Each of a drill's three feed handles has a push button in its end. A rod inside the handle passes the push to this tip, which wedges a cone along the hub's axis and so works a switch.

Distances are measured along the handle, from the point where its axis crosses the hub's. The handle leans 11 degrees outward from square.

- Rod: ends in an M6 thread, 9 mm long, from 17 to 26.
- Handle: its inner end lies at 26 and has a 6.5 mm bore; the tip must stop against it, so that the button cannot come out.
- Hole in the hub round the tip: 12.5 mm.
- Cone: 45 degree flank, on the hub's axis; its flanks would meet 8 mm outward of the datum. At rest the tip just clears it.
- Stroke 3 mm inward; the cone must move at least 3 mm.
- Only a light spring pushes back. 900 a year.

The tip has two ends with different jobs. The outer end is flat and 9 mm across, wider than the handle's 6.5 mm bore, so it stops the button's return. The inner end is rounded with a 4.4 mm radius and slides on the cone without digging in, whatever the exact angle.

Its length follows from the cone: 18.15 mm brings the nose to 7.85 mm from the datum, just clear at rest. Pushed in by 3 mm along a line that leans 11 degrees, it moves the 45 degree cone by 3 × (cos 11° + sin 11°) = 3.5 mm.

I turn it from C45 bar of 3/8 in, which needs only a light cut to reach 9 mm. That leaves 1.75 mm all round in the hub's hole. The M6 thread is 9 mm deep, to take the rod's whole end, and solid steel remains behind the nose.

The model, in CadQuery:

```python
"""Push rod tip."""

import cadquery as cq

PITCH = {3: 0.5, 4: 0.7, 5: 0.8, 6: 1, 8: 1.25, 10: 1.5, 12: 1.75, 16: 2}
HANDLE_ROOT = 26
ROD_SCREW = 6
ROD_THREAD = 9


def tapped(d, depth):
    """A blind thread at its major diameter, with the core hole three pitches deeper."""
    core, floor = (d - PITCH[d]) / 2, depth + 3 * PITCH[d]
    return (
        cq.Workplane("XZ")
        .polyline([(0, 0), (d / 2, 0), (d / 2, -depth), (core, -depth), (core, -floor), (0, -floor - 0.6 * core)])
        .close()
        .revolve(360, (0, 0, 0), (0, 1, 0))
    )


part = (
    cq.Workplane("XZ")
    .moveTo(0, 7.85)
    .lineTo(4.5 - 4.4, 7.85)
    .tangentArcPoint((4.5, 7.85 + 4.4), relative=False)
    .lineTo(4.5, HANDLE_ROOT)
    .lineTo(0, HANDLE_ROOT)
    .close()
    .revolve(360, (0, 0, 0), (0, 1, 0))
    .cut(tapped(ROD_SCREW, ROD_THREAD).translate((0, 0, HANDLE_ROOT)))
)

result = part
```
